This moving spiral of a dry vacuum pump circles at 6 mm radius, 1,800 rpm, without turning, and squeezes gas about 1 : 3.

- Datum: its floor on the crank pin's axis, forward positive.
- Fixed scroll: channel 16.3 mm wide at 20 mm pitch, from 0.2 to 44.2. Flank gap 0.15 mm, tip gap 0.2 mm. Its tip seal reaches 93.5 mm from the shaft axis.
- The moving wrap's own tip seal: a strip 1.9 mm wide and 2 mm thick, on foam 1.7 mm wide and 2 mm thick that is squeezed to 1.5 mm.
- Housing bore: 107 mm radius about the shaft.
- Bearings: two, 52 × 15 mm, from −47 to −17. The load turns against their outer rings, which must grip when 50 K warmer. A ring with six M4 screws on a 31 mm radius clamps them.
- A 32 mm washer on the pin reaches −11.5.
- Bellows flange: bore 106 mm, seat at −13, six M4 screws and, at the top (+Y), a 4 mm dowel on a 74 mm radius, O-ring 114 × 3.
- Thrust: 1,180 N forward. Starting at atmosphere raises gas pressure by up to 0.1 × (3^1.4 − 1) = 0.37 N/mm².
- Yearly need: 4,000.

A tall, thin wrap that is shaken 30 times a second needs light, sound metal, so the blank is forged in 6061-T6. It is then machined all over its fits and hard anodised against wear and vapour.

The channel leaves 16.3 − 12 − 0.3 = 4 mm for the wrap, which stands 44 mm high. If the whole pressure rise acted across one wall, its root would see 0.37 × 44² / 2 / (4² / 6) = 134 N/mm², about half the alloy's yield strength.

The plate's radius has little freedom. It must cover a seal reaching 93.5 mm while 6 mm off centre, so at least 99.5 mm, and stay under 107 − 6 = 101 mm. I use 100 mm. The plate is 13 mm thick where the bellows screws on and 7 mm at the rim.

The bearing seat is 0.04 mm tight. At 50 K warmer it gains about 0.03 mm on the rings, so it still grips. The boss ends 0.3 mm short of the bearings, so the clamp ring presses on them and not on the boss.

The part in build123d (millimetres):

```python
"""Orbiting scroll."""

from math import ceil, cos, radians, sin, sqrt
from build123d import *

BEARINGS = {7205: (25, 33.6, 52, 15), 3305: (25, 36.8, 62, 25.4), 6206: (30, 40.2, 62, 16)}
TIGHT = 0.04
NIP = 0.3
ORBIT_R = (BEARINGS[7205][2] - TIGHT) / 2
THROW, WRAP_T, WRAP_H, QUARTERS, FIRST_R, SHIFT = 6, 4, 44, 16, 10, (-5, -3)  # 257 cm3 a turn
WRAP_START = 1.75  # the pockets open at the wrap's inner end, squeezed about 1 : 3
PITCH = 2 * (WRAP_T + THROW)
GROOVE_W = 2
GROOVE_H = 3.3
PINCH_W, PINCH_R = 1.8, 3
PLATE_R, RIM_T, PLATE_T, BOSS_R, PILOT_R, PILOT_H = 100, 7, 13, 36, 53, 3
ORBIT_SEAT, POCKET = (-47, -17), (22, -10)  # from the orbiting floor
GLAND_W = 4
GLAND_H = 2.3
SEAL_R = 57
FRONT_RING = (80, 4)


def polar(r, angle, centre=(0, 0)):
    return centre[0] + r * cos(radians(angle)), centre[1] + r * sin(radians(angle))


def bolt_circle(r, count, start=0):
    return [polar(r, start + 360 * k / count) for k in range(count)]


FRONT_SCREWS = bolt_circle(74, 6)
RETAINER_SCREWS = bolt_circle(31, 6)
FRONT_DOWEL = polar(74, 90)
PITCHES = {3: 0.5, 4: 0.7, 5: 0.8, 6: 1, 8: 1.25}


def turned(profile, axis=Axis.Z):
    """A solid of revolution: (r, z) points about Z, or (r, x) points about X."""
    with BuildPart() as part:
        with BuildSketch(Plane.XZ if axis == Axis.Z else Plane.YX):
            with BuildLine():
                Polyline(profile, close=True)
            make_face()
        revolve(axis=axis)
    return part.part


def hole(at, along, d, depth, tap=0, ream=False, sink=0):
    """A drilled hole; tap is the depth of its thread, sink the diameter of its countersink."""
    return {"at": tuple(at), "along": tuple(along), "d": d, "depth": depth, "tap": tap, "ream": ream, "sink": sink}


def drilled(holes):
    """What the drills, taps and reamers take out."""
    cuts = []
    for h in holes:
        r, core = h["d"] / 2, (h["d"] - PITCHES[h["d"]] if h["tap"] else h["d"]) / 2
        thread = [(r, h["tap"]), (core, h["tap"])] if h["tap"] else []
        mouth = [(h["sink"] / 2 + 0.5, -0.5), (r, h["sink"] / 2 - r)] if h["sink"] else [(r, -0.5)]
        cuts.append(Plane(h["at"], z_dir=h["along"]).location * turned([(0, -0.5), *mouth, *thread, (core, h["depth"]), (0, h["depth"] + 0.6 * core)]))
    return cuts


def quarter(k):
    """Centre, radius and start angle of the wrap's k-th quarter circle. Seen from the front (+Z) it unwinds clockwise, so a shaft that turns the other way drives the pockets inward."""
    return polar(PITCH / 8 * sqrt(2), 225 - 90 * k, SHIFT), FIRST_R + k * PITCH / 4, -90 * k


def spiral(s, offset=0):
    """The point s quarters along the wrap's middle line, offset outward."""
    centre, r, start = quarter(int(s))
    return polar(r + offset, start - 90 * (s - int(s)), centre)


def spiral_line(start, end, offset):
    marks = [start, *range(int(start) + 1, ceil(end)), end]
    return Wire([Edge.make_three_point_arc(*[spiral(s, offset) for s in (a, (a + b) / 2, b)]) for a, b in zip(marks, marks[1:])])


def band(start, end, half, offset=0):
    """A strip with round ends along the spiral."""
    with BuildSketch() as sketch:
        with BuildLine():
            add([spiral_line(start, end, offset + side) for side in (-half, half)])
            for s, turn in ((start, -90), (end, 90)):
                ThreePointArc(spiral(s, offset - half), polar(half, -90 * s - turn, spiral(s, offset)), spiral(s, offset + half))
        make_face()
    return sketch.face()


def seal_groove(start, end, offset=0):
    """A tip seal's groove. Each half turn two bumps pinch the strip, so that it stays in with the scroll face down."""
    with BuildSketch() as groove:
        add(band(start, end, GROOVE_W / 2, offset))
        with Locations([spiral(k + 0.5, offset + side * (PINCH_W / 2 + PINCH_R)) for k in range(int(start) + 1, end, 2) for side in (-1, 1)]):
            Circle(PINCH_R, mode=Mode.SUBTRACT)
    return groove.face()


def ring(r0, r1, x0, x1):
    return [(r0, x0), (r1, x0), (r1, x1), (r0, x1)]


ORBIT_GROOVE = (WRAP_START, QUARTERS)
BOSS_END = ORBIT_SEAT[0] + NIP
ORBIT_BACK = [(BOSS_R - 0.5, BOSS_END), (BOSS_R, BOSS_END + 0.5), (BOSS_R, -PLATE_T - PILOT_H), (PILOT_R - 0.53, -PLATE_T - PILOT_H), (PILOT_R - 0.03, -PLATE_T - PILOT_H + 0.5),
              (PILOT_R - 0.03, -PLATE_T), (FRONT_RING[0], -PLATE_T), (FRONT_RING[0] + 3, -RIM_T), (PLATE_R, -RIM_T)]
ORBIT_BORE = [(ORBIT_R + 0.5, BOSS_END), (ORBIT_R, BOSS_END + 0.5), (ORBIT_R, ORBIT_SEAT[1]), (POCKET[0], ORBIT_SEAT[1]), POCKET, (0, POCKET[1])]
ORBIT_HOLES = [*[hole((*p, -PLATE_T), (0, 0, 1), 4, 9.8, 8.3) for p in FRONT_SCREWS], hole((*FRONT_DOWEL, -PLATE_T), (0, 0, 1), 4, 7.5, ream=True),
               *[hole((*p, BOSS_END), (0, 0, 1), 4, 13, 11) for p in RETAINER_SCREWS]]

with BuildPart() as scroll:
    add(turned([(0, 0), *ORBIT_BORE[::-1], *ORBIT_BACK, (PLATE_R, 0)]))
    extrude(band(WRAP_START, QUARTERS, WRAP_T / 2), WRAP_H, dir=(0, 0, 1))
    extrude(Pos(0, 0, WRAP_H) * seal_groove(*ORBIT_GROOVE), GROOVE_H, dir=(0, 0, -1), mode=Mode.SUBTRACT)
    add([turned(ring(SEAL_R, SEAL_R + GLAND_W, -PLATE_T, GLAND_H - PLATE_T)), *drilled(ORBIT_HOLES)], mode=Mode.SUBTRACT)

result = scroll.part
```
